A brake's hand-release lever is joined to two rocking blocks, one on each side of the brake. This part is one arm of that fork.

Work in the fork's plane, from the point midway between the blocks' pivots. The lever's boss is centred 51 mm out; its side flat, 7.8 mm wide, is 5.2 mm off the centre line. The block's face is 7.5 mm out, 39.5 mm to the side and 7.5 mm wide. The brake's body lies between: flats 35.5 mm to each side, and beyond them a round of 46 mm radius. The arm must pass outside it.

Someone may heave on the knob with 150 N, at its end, 99 mm beyond the block's face; two arms share that. Joined ends may count on a yield of 355 MPa. Factory air, sometimes damp. 1,000 a year.

Bending is worst where the arm meets the block: 75 N x 99 mm = 7,400 N mm. A 6 mm rod would reach 350 MPa there, right at yield. Bright-drawn S355 rod of 6.35 mm comes to 295 MPa, a margin of 1.2. That is slim, but more thickness would use up the gap to the brake's flat, now 0.8 mm, and the rim that a weld needs on the 7.5 mm face.

The rod leaves the boss's flat squarely, follows a 42 mm radius through 43° round the body, turns the remaining 47° on a 15 mm radius, and runs 21 mm straight into the block. Both ends meet their faces squarely, so plain saw cuts will do for welding all round.

All bends lie in one plane, so a simple bending jig makes it, and the same arm turned over serves the other side. Zinc plating follows once the fork is welded.

The part in FreeCAD (millimetres):

```python
"""Yoke bow. Half of the bow, from the boss down to a block; the origin lies between the trunnions."""

import math
import FreeCAD as App
import Part
from FreeCAD import Vector

RELEASE_Y = 39.5
BLOCK_L = 15
BOW_D = 6.35
CROWN = 51
CROWN_R = 42
CROWN_BEND = 43
ELBOW_R = 15
BOSS_FLAT = 5.2
BOW_FEED = RELEASE_Y - BOSS_FLAT - CROWN_R * math.sin(math.radians(CROWN_BEND)) - ELBOW_R * (1 - math.sin(math.radians(CROWN_BEND)))
BOW_LEG = CROWN - BLOCK_L / 2 - CROWN_R * (1 - math.cos(math.radians(CROWN_BEND))) - ELBOW_R * math.cos(math.radians(CROWN_BEND))

Z = Vector(0, 0, 1)
crown_centre = Vector(CROWN - CROWN_R, BOSS_FLAT + BOW_FEED, 0)
elbow_centre = Vector(BLOCK_L / 2 + BOW_LEG, RELEASE_Y - ELBOW_R, 0)

start = Part.makeLine(Vector(CROWN, BOSS_FLAT, 0), Vector(CROWN, BOSS_FLAT + BOW_FEED, 0))
crown = Part.makeCircle(CROWN_R, crown_centre, Z, 0, CROWN_BEND)
elbow = Part.makeCircle(ELBOW_R, elbow_centre, Z, CROWN_BEND, 90)
leg = Part.makeLine(Vector(BLOCK_L / 2 + BOW_LEG, RELEASE_Y, 0), Vector(BLOCK_L / 2, RELEASE_Y, 0))
path = Part.Wire([start, crown, elbow, leg])

profile = Part.Wire([Part.makeCircle(BOW_D / 2, Vector(CROWN, BOSS_FLAT, 0), Vector(0, 1, 0))])
bow = path.makePipeShell([profile], True, False)

result = bow
Part.show(result)
```
